- Job: at a drone's wing root, take the wing's twist out of a carbon box and pass it to a lock pin and a rear tube that enter the body.
- Twist: 114 N m, safety factor included.
- Datum, mm: y aft, z up from the wing's chord plane. Section: y -172 to 220, 13% thick, 3% cambered, inside 0.65 skins.
- Box: ends in an aluminium plug centred at (33, 10), with a 16 mm bore and four 4 mm rivets on 34 x 14.
- Lock pin: 10 mm shank at (-111, 9). Rear tube: carbon, 12 mm, at (133, 7). Main tube: carbon, 29.6 mm, at (-12, 7).
- Electrical plug: 60 x 12 at (92, 9).
- A 3 mm hinge rod at (155, 5) is drawn out here with pliers.
- A nylon rib is glued to the outboard face.
- 80 a year, for both wings.

Pin and rear tube stand 244 mm apart, so 114 N m becomes 467 N at each. The four rivets lie 18.4 mm from the box's centre and take 1.55 kN each, which presses 155 MPa into a 2.5 mm plate. Nylon or plywood would crush there. I choose 7075 sheet, laser-cut, with the rivet holes drilled to 4.1 mm.

The plate runs from y -124 to 166, just far enough to leave 8 mm beyond the pin's hole and 6.5 mm beyond the rod's. That last hole is 9 mm, so the pliers' tips can enter. Two holes of 30 and 28 mm ahead of the main tube save weight.

The weak place is the electrical window. At its rear end only about 5 mm of metal remains above and 8 mm below. The glued rib backs it, but I want it proof-loaded.

Anodising separates the aluminium from the carbon it is glued to. The flat plate turns over to serve the other wing.

CAD program (CadQuery, mm):

```python
"""Root plate."""

import math
import cadquery as cq

BOND = 0.12  # glue line between a skin and what it covers
SEAM = 0.09  # each skin stops this far short of its parting plane
SLIP = 0.2  # play on the diameter of glued and sliding seats
STUB = [(40, -214, 296, 2.5), (100, -212, 284, 2.3), (135, -207, 260, 2), (150, -198, 246, 1.6),
        (165, -185, 234, 1.3), (180, -177, 226, 1.12), (200, -172, 220, 1), (210, -171, 218, 0.96)]
STUB_EDGE, STUB_FLARE = 2.4, 0.03  # the stub is the body's end of the wing; radius of its trailing edge
WING_Z = 410
WING_ROOT, WING_NOSE, WING_SWEEP, WING_TRAIL = 200, -172, 5.3, 220
WING_THICK, WING_CAMBER, WING_SKIN = 0.13, 0.03, 0.65
WING_HINGE, FLAP_FROM, FLAP_TO = 155, 760, 1496
EDGE = 0.45
MAIN_SPAR = (-12, 7, 29.6)  # y, z, diameter
REAR_SPAR = (133, 7, 12)
BOX_AT = (33, 10)  # y and z
PLUG_BORE = 16
RIVET_HOLE = 4.1
RIVETS = (34, 14)
RIB_PLATE = 2.5
ROOT_PLATE_ENDS = (-124, 166)
WING_DUCT = (92, 9)
KNOB_X, KNOB_Y, KNOB_LENGTH = 181, -111, 20
LOCK_GROOVE_D = 6.5
LOCK_SHANK_D = 10
CONNECTOR = (12, 60)


def tan(degrees):
    return math.tan(math.radians(degrees))


def steps(start, end, count):
    return [start + (end - start) * k / (count - 1) for k in range(count)]


def corners(size, at=(0, 0)):
    """The four holes of a rectangular pattern."""
    return [(at[0] + i * size[0] / 2, at[1] + j * size[1] / 2) for j in (-1, 1) for i in (-1, 1)]


def row_at(rows, s):
    """A row between the given ones, on curves that pass through them and never overshoot."""
    k = min(max(sum(r[0] <= s for r in rows) - 1, 0), len(rows) - 2)
    rate = lambda i: [(v - u) / (rows[i + 1][0] - rows[i][0]) for u, v in zip(rows[i], rows[i + 1])]
    slope = lambda i: [2 * p * q / (p + q) if p * q > 0 else 0 for p, q in zip(rate(max(i - 1, 0)), rate(min(i, len(rows) - 2)))]
    h = rows[k + 1][0] - rows[k][0]
    t = (s - rows[k][0]) / h
    return [(1 + 2 * t) * (1 - t) ** 2 * a + t * (1 - t) ** 2 * h * p + t * t * (3 - 2 * t) * b + t * t * (t - 1) * h * q
            for a, b, p, q in zip(rows[k], rows[k + 1], slope(k), slope(k + 1))]


def naca(u):
    """Half thickness and mean line of the wing's NACA four-digit section, for chord 1."""
    half = 5 * WING_THICK * (0.2969 * u ** 0.5 - 0.126 * u - 0.3516 * u ** 2 + 0.2843 * u ** 3 - 0.1036 * u ** 4)
    return half, WING_CAMBER * ((0.8 * u - u * u) / 0.16 if u < 0.4 else (0.2 + 0.8 * u - u * u) / 0.36)


def foil_nose(x):
    return WING_NOSE + (x - WING_ROOT) * tan(WING_SWEEP)


def foil_point(nose, u, side, wall=0):
    """(y, z) on the upper (side 1) or lower (-1) surface at u of the chord, a wall further in."""
    chord = WING_TRAIL - nose

    def outer(u):
        half, mean = naca(u)
        return cq.Vector(nose + u * chord, chord * (mean + side * half) + side * EDGE * u)

    along = (outer(u + 1e-6) - outer(u)).normalized() if u else cq.Vector(0, side)
    return outer(u) + cq.Vector(along.y, -along.x) * (side * wall)


def foil_wire(nose, wall, end, count=19):
    """A closed section from its nose to y = end."""
    last = (end - nose) / (WING_TRAIL - nose)
    side = lambda s: [foil_point(nose, last * v * v, s, wall) for v in steps(0, 1, count)]
    points = side(1)[::-1] + side(-1)[1:]
    return cq.Wire.assembleEdges([
        cq.Edge.makeSpline(points, parameters=list(range(len(points)))),
        cq.Edge.makeLine(points[-1], points[0]),
    ])


def skin_height(x, y, side):
    nose = foil_nose(x)
    u = (y - nose) / (WING_TRAIL - nose)
    return foil_point(nose, u, side).y


def knob_seat(y):
    """Height above the ground of the seat for a screw that comes down through the stub and locks a pin or tube. The lock pin's height follows from it."""
    _, nose, trail, _ = row_at(STUB, KNOB_X)
    u = (y - nose) / (trail - STUB_EDGE - nose)
    half, mean = naca(u)
    height = (WING_TRAIL - WING_NOSE) * (mean + half)
    return round(WING_Z + height + STUB_EDGE * u + (WING_ROOT - KNOB_X) * STUB_FLARE * u ** 0.25 + 1.3)


LOCK_PIN_Z = knob_seat(KNOB_Y) - KNOB_LENGTH - 0.75 - LOCK_GROOVE_D / 2
ROOT_X = WING_ROOT + SEAM


def flat_rib(x, thick, ends, holes, windows=()):
    """A wing rib of sheet, drawn as (y, z) to the smaller of its two faces. Holes are (y, z, d), windows (y, z, wide, high, corner)."""
    rib = (
        cq.Workplane("XY")
        .add(foil_wire(foil_nose(x + thick / 2), WING_SKIN + BOND, ends[1]))
        .toPending()
        .extrude(thick / 2, both=True)
    )
    rib = rib.cut(cq.Workplane("XY").box(100, 200, 2 * thick).translate((ends[0] - 50, 0, 0)))
    for y, z, d in holes:
        rib = rib.cut(cq.Workplane("XY").center(y, z).circle(d / 2).extrude(thick, both=True))
    for y, z, wide, high, corner in windows:
        rib = rib.cut(cq.Workplane("XY").box(wide, high, 2 * thick).edges("|Z").fillet(corner).translate((y, z, 0)))
    return rib


HINGE_AT = (WING_HINGE, sum(skin_height((FLAP_FROM + FLAP_TO) / 2, WING_HINGE, side) for side in (1, -1)) / 2)


def plug_holes(at=BOX_AT):
    return [(*at, PLUG_BORE), *[(*spot, RIVET_HOLE) for spot in corners(RIVETS, at)]]


spar_holes = [(y, z, d + SLIP) for y, z, d in (MAIN_SPAR, REAR_SPAR)]
holes = [*spar_holes, (KNOB_Y, LOCK_PIN_Z - WING_Z, LOCK_SHANK_D + SLIP), (*HINGE_AT, 9), (-48, 10, 30), (-84, 8, 28), *plug_holes()]

result = flat_rib(ROOT_X + RIB_PLATE / 2, RIB_PLATE, ROOT_PLATE_ENDS, holes, [(*WING_DUCT, CONNECTOR[1] + SLIP, CONNECTOR[0] + SLIP, 3)])
```
